- Carries a 300 N suitcase on a luggage robot, above electronics that must stay dry when the case drips.
- Datum (mm): floor under the axle's middle, x right, y ahead. Underside at z=468.35.
- Stands on four posts, M6, at (±225,-215) and (±225,165).
- Holds a plastic tray by M4 countersunk screws at (±170,-220), (±170,-65), (±170,90). Two 14 mm drain hoses pass at (±200,-124).
- Ties two tower uprights: rear faces y=280, M4 at x=±110, z=450.
- Ties two rear cover ribs, M4, at (±137,-274), which scatter lengthwise by 1.5.
- Holds four rubber grommets, 14 mm, for 5 mm sheet: outer face x=±246.5, y=-100 and 80, z=348.
- The tray comes down from above with sensors that reach in to x=±231 between y=-45 and 26; their leads bend inward there.
- Room: x=±247, y=-284.
- 20 a year.

One sheet can do all of this if its edges are bent down to the neighbours. I choose 5052, which bends well, 4.76 thick. That suits the 5 mm grommets and gives the M4 threads more than a diameter of depth.

As a strip 380 wide between posts 450 apart, it sees 300 × 450 / 4 / 1,435 = 24 MPa, far below yield. There are no lightening windows, because the plate is also the roof over the electronics.

A flange at the front goes down 30 mm to meet the uprights. Two tabs on each side, 60 wide, reach down to z=330 with the grommet holes. Inside radii are 6. Each side has a notch from y=-52 to 36, in to x=212, for the sensors and their leads as the tray is lowered. The two ears at the rear have slots 8 long for the ribs' scatter. The plate is anodised after tapping.

CAD program (CadQuery, mm):

```python
"""Deck plate. It carries the load, and is a closed roof over the electronics.

The origin lies on its underside, 468.35 above the floor, over the axle's middle."""

import cadquery as cq

SIDES = (-1, 1)


def pairs(*points):
    """Each point (x, y) on the left, then each on the right."""
    return [(side * x, y) for side in SIDES for x, y in points]


PLATE_T = 6.35
DECK_T = 4.76
BASE_TOP = 52
LOWER_POST_L = 174
UPPER_POST_L = 236
MID_Z = BASE_TOP + LOWER_POST_L
MID_TOP = MID_Z + PLATE_T
DECK_Z = MID_TOP + UPPER_POST_L
CLEAR = {3: 3.4, 4: 4.5, 5: 5.5, 6: 6.6}  # clearance holes
FLOAT_SLOT = 8
POD_Y = -22
EDGE_SENSOR_AT = (16, 395)
TRAY_SCREWS = pairs((170, -220), (170, -65), (170, 90))  # set in sealant
DRAINS = pairs((200, -124))
HOSE_HOLE = 16
PROFILE = 30
UPPER_POSTS = pairs((225, -215), (225, 165))
TOWER_X = 110
TOWER_Y = 295
TIE_Z = 450
RIB_X = 137
RIB_TOP_Y = -274
PEG_Z = 348
GROMMET_D = 14
BACKER_X, BACKER_Y, BACKER_W, BACKER_Z = 246.5, (-100, 80), 60, 330  # tabs that carry the grommets


def both_sides(corners):
    """Corners of a right half, followed by those of the left."""
    return [*corners, *((-u, v, radius) for u, v, radius in reversed(corners))]


def folded(plane, start, end, bottom, thickness, radius):
    """The section of a sheet that runs out from start and is bent down at end, to bottom."""
    return (
        plane.moveTo(start, 0)
        .lineTo(end - thickness - radius, 0)
        .tangentArcPoint((radius, -radius))
        .lineTo(end - thickness, bottom)
        .lineTo(end, bottom)
        .lineTo(end, -radius)
        .tangentArcPoint((-radius - thickness, radius + thickness))
        .lineTo(start, thickness)
        .close()
    )


half, rear, front, flange = UPPER_POSTS[-1][0] + 10, RIB_TOP_Y + 12, TOWER_Y - PROFILE / 2, TOWER_X + PROFILE / 2
ear = [(RIB_X - 12, rear, 3), (RIB_X - 12, RIB_TOP_Y - 8, 3), (RIB_X + 12, RIB_TOP_Y - 8, 3), (RIB_X + 12, rear, 3)]
pod_way = [(half, POD_Y - 30, 4), (half - 23, POD_Y - 30, 6), (half - 23, EDGE_SENSOR_AT[0] + 20, 6), (half, EDGE_SENSOR_AT[0] + 20, 4)]
corners = both_sides([*ear, (half, rear, 20), *pod_way, (half, 190, 15), (flange + 20, front - 18, 10)])

part = cq.Workplane("XY").polyline([(u, v) for u, v, _ in corners]).close().extrude(DECK_T)
for radius in sorted({corner[2] for corner in corners}):
    spots = {(u, v) for u, v, r in corners if r == radius}
    part = (
        part.edges("|Z")
        .filter(lambda e: (round(e.Center().x, 3), round(e.Center().y, 3)) in spots)
        .fillet(radius)
    )

slots = cq.Workplane("XY").pushPoints(pairs((RIB_X, RIB_TOP_Y))).slot2D(FLOAT_SLOT, CLEAR[4], 90).extrude(DECK_T)
part = part.cut(slots)
for points, d in ((UPPER_POSTS, CLEAR[6]), (DRAINS, HOSE_HOLE), (TRAY_SCREWS, 4)):
    part = part.cut(cq.Workplane("XY").pushPoints(points).circle(d / 2).extrude(DECK_T))

part = part.union(
    folded(cq.Workplane("YZ"), front - 25, front, TIE_Z - DECK_Z - 12, DECK_T, 6).extrude(flange, both=True)
)
part = part.cut(
    cq.Workplane("XZ", origin=(0, front, 0))
    .pushPoints(pairs((TOWER_X, TIE_Z - DECK_Z)))
    .circle(4 / 2)
    .extrude(DECK_T)
)

for y in BACKER_Y:
    tab = folded(
        cq.Workplane("XZ", origin=(0, y, 0)), half - 10, BACKER_X, BACKER_Z - DECK_Z, DECK_T, 6
    ).extrude(BACKER_W / 2, both=True)
    part = part.union(tab).union(tab.mirror("YZ"))
part = part.cut(
    cq.Workplane("YZ")
    .pushPoints([(y, PEG_Z - DECK_Z) for y in BACKER_Y])
    .circle(GROMMET_D / 2)
    .extrude(BACKER_X, both=True)
)

result = part
```
